A lift pushes eight thin needles down through funnels to pack milled flower into paper cones. Each needle needs a holder that gives way if it meets a plug. Heights are from the underside of the lift's beam.

- The beam is 20 mm thick, with a plain bush of 6 mm bore, 19 mm long, pressed into a 7 mm hole.
- The holder slides up 8 mm in the bush and then stops solidly. It can't fall out.
- A spring of 8.6 mm bore sits under the beam, 30 mm long at rest. It pushes with 11 N at rest and 33 N at the stop.
- The needle is a 3 mm wire with its tip 200 mm down, and is replaceable.
- At the bottom of the stroke, the funnel's 9.5 mm throat is 121 mm down; flower must get past the holder.
- Food contact. 200 a year.

One turned pin does the sliding, stopping and holding. It starts as 8 mm bright 304 bar, which fits the spring's bore. The top is turned to 5.94 mm to slide in the bush. The shoulder between the two sits 8 mm under the beam, so it is also the solid stop.

Two grooves take standard E-clips: one 30 mm down carries the spring, and one on top of the beam keeps the holder from falling out. The lower groove is cut close to the collet, where the bar is stiff.

The body ends 90 mm down, still 31 mm above the funnel's throat. That leaves 110 mm of free needle, which buckles at about 150 N as a fixed-free strut, against 33 N at the end of the spring's travel. Beyond that stop the spring no longer protects it. The tip reaches the throat 79 mm before the bottom of the stroke and the holder gives only 8 mm, so a lift that runs on against a firm plug there bends the needle. The lift's designer is therefore asked for two reflex light barriers on the beam, one from each end of the row to a reflector on the nut of the lift's screw, which stands in the middle. Their light is 2 mm wide and runs 5 mm above the beam. The holders' tops stand 3 mm above it, so one that rises 3 mm cuts the light, and the lift must stop. It may do no more than 100 mm/s while the tips are in the flower: 10 ms of delay then takes 1 mm, and braking at 2 m/s² takes 2.5 mm. That makes 6.5 mm of the 8, with 29 N on the needle. The barriers count only once the lift has left its rest, where its home sensor hangs in the light. The needle sits 20 mm deep in a 3.1 mm bore, and an M3 set screw from the side lets it be changed.

The part in CadQuery (millimetres):

```python
"""Needle holder."""

import cadquery as cq

BEAM_T = 20
SPRING_L = 30

TAMP_D = 8
TAMP_STEM_D = 6
TAMP_GIVE = 8
STEM_PLAY = 0.06
CLIP_D = (6, 5)
CLIP_Z = (-SPRING_L - 0.7, BEAM_T)
CLIP_GROOVE = 0.8


def sprung_rod(tip):
    """z = 0 is the beam's underside; when the fill is firm the rod gives way on its spring, until its shoulder meets the beam."""
    r, stem, top = TAMP_D / 2, (TAMP_STEM_D - STEM_PLAY) / 2, BEAM_T + 3  # a needle holder's top cuts the lift's light barrier when it has risen 3
    lower, upper = (
        [(out, z), (d / 2, z), (d / 2, z + CLIP_GROOVE), (out, z + CLIP_GROOVE)]
        for out, d, z in zip((r, stem), CLIP_D, CLIP_Z)
    )
    profile = [
        (0, tip),
        (r - 0.5, tip),
        (r, tip + 0.5),
        *lower,
        (r, -TAMP_GIVE),
        (stem, -TAMP_GIVE),
        *upper,
        (stem, top - 0.5),
        (stem - 0.5, top),
        (0, top),
    ]
    return cq.Workplane("XZ").polyline(profile).close().revolve(360, (0, 0, 0), (0, 1, 0))


NEEDLE_BORE = 3.1
NEEDLE_ROOT = -90
NEEDLE_IN = 20
NEEDLE_SCREW_Z = NEEDLE_ROOT + NEEDLE_IN / 2


def make_needle_holder():
    """Sprung, so that a plug in the funnel loads its needle with no more than 33 N until the shoulder meets the beam; the needle buckles at about 150."""
    bore = cq.Workplane("XY", origin=(0, 0, NEEDLE_ROOT)).circle(NEEDLE_BORE / 2).extrude(NEEDLE_IN)
    screw_hole = cq.Workplane("XZ", origin=(0, 0, NEEDLE_SCREW_Z)).circle(3 / 2).extrude(TAMP_D / 2)
    return sprung_rod(NEEDLE_ROOT).cut(bore).cut(screw_hole)


result = make_needle_holder()
```
